- The last link of a small robot: users bolt their tools to it, and change them often.
- Tool side, to ISO 9409-1-31.5-4-M5: spigot Ø40 h8, recess Ø20 H7 with 6 mm free depth, four M5 on Ø31.5, one Ø5 H7 pin hole on the same circle.
- Robot side: the reducer's output, Ø24, with four M3 threads on Ø14. Its end face is 12 mm behind the tool face.
- Round it stands a fixed ring with a Ø41 bore, whose front is 6 mm behind the tool face. The floor of that bore and the reducer's fixed housing lie 15 mm behind the tool face.
- Worst loads: 9 N m bending, 7 N m twisting.
- Dry rooms, handled with bare hands.
- Quantity: 800 a year.

Nearly every face is round and must run true, so the flange is turned from bar, then drilled, tapped and reamed. The M5 threads have only 1.75 mm of wall outside them and are used again and again. That calls for steel: C45, blackened.

The standard fixes the front. The Ø20 recess is 9 mm deep, so the M3 heads, 3 mm high, leave the 6 mm that tools may use. A 3 mm floor remains under the heads.

Four M3 screws on a 14 mm circle carry 7 N m as 250 N each, which friction under the clamped faces can take.

At the back a skirt 2 mm deep fits over the reducer's Ø24 end and centres the flange. It also leaves metal under the blind M5 holes. The outside has 0.5 mm of air in the ring.

CAD program (CadQuery, mm):

```python
"""Tool flange. z = 0 is the reducer's end face; the tool face is at z = 12 and looks along +z."""

from math import radians, tan
import cadquery as cq

WRIST = 72
LEAD_IN = 0.5
FIT = 0.02
PITCH = {5: 0.8}
CLEAR = {3: 3.4}
DRILL_POINT = 118

# the reducer that turns this flange, at the robot's last joint, J6
END_D, LENGTH, END_PCD = 24, 21, 14
PILOT = 2
PILOT_CHAMFER = 0.3
WRIST_FACE = 33
WRIST_FLANGE_T = 6
FLANGE_D, FLANGE_RECESS, FLANGE_PCD, FLANGE_PIN = 40, 20, 31.5, 5  # ISO 9409-1-31.5-4-M5
FLANGE_T, FLANGE_FLOOR = WRIST - WRIST_FACE - WRIST_FLANGE_T - LENGTH, 3


def stepped_hole(d, depth, drill, deep):
    """The tool for a blind hole from z = 0 down: d to depth, then the drill that goes first, with its point."""
    tip = deep + drill / 2 / tan(radians(DRILL_POINT / 2))
    return (
        cq.Workplane("XZ")
        .polyline([(0, 1), (d / 2, 1), (d / 2, -depth), (drill / 2, -depth), (drill / 2, -deep), (0, -tip)])
        .close()
        .revolve(360, (0, 0), (0, 1))
        .val()
    )


pilot_r = (END_D + FIT) / 2
outer_r = (FLANGE_D - FIT) / 2
recess_r = FLANGE_RECESS / 2

TOOL_FLANGE = [
    (0, 0),
    (pilot_r, 0),
    (pilot_r, -PILOT + PILOT_CHAMFER),
    (pilot_r + PILOT_CHAMFER, -PILOT),
    (outer_r - LEAD_IN, -PILOT),
    (outer_r, -PILOT + LEAD_IN),
    (outer_r, FLANGE_T - LEAD_IN),
    (outer_r - LEAD_IN, FLANGE_T),
    (recess_r + LEAD_IN, FLANGE_T),
    (recess_r, FLANGE_T - LEAD_IN),
    (recess_r, FLANGE_FLOOR),
    (0, FLANGE_FLOOR),
]

piece = cq.Workplane("XZ").polyline(TOOL_FLANGE).close().revolve(360, (0, 0), (0, 1))

# Tool screws
thread = stepped_hole(5, 8.5, 5 - PITCH[5], 8.5 + 2 * PITCH[5])
tool_screws = (
    cq.Workplane("XY", origin=(0, 0, FLANGE_T))
    .polarArray(FLANGE_PCD / 2, 45, 360, 4)
    .eachpoint(lambda loc: thread.moved(loc), True)
)
piece = piece.cut(tool_screws)

# Tool dowel
dowel = stepped_hole(FLANGE_PIN, 7, FLANGE_PIN - 0.2, 7 + 1)
piece = piece.cut(cq.Workplane(obj=dowel).translate((FLANGE_PCD / 2, 0, FLANGE_T)))

# J6 screws
j6_screws = (
    cq.Workplane("XY")
    .workplane(offset=-0.2)
    .polarArray(END_PCD / 2, 45, 360, 4)
    .circle(CLEAR[3] / 2)
    .extrude(FLANGE_FLOOR + 1.2)
)
piece = piece.cut(j6_screws)

result = piece
```
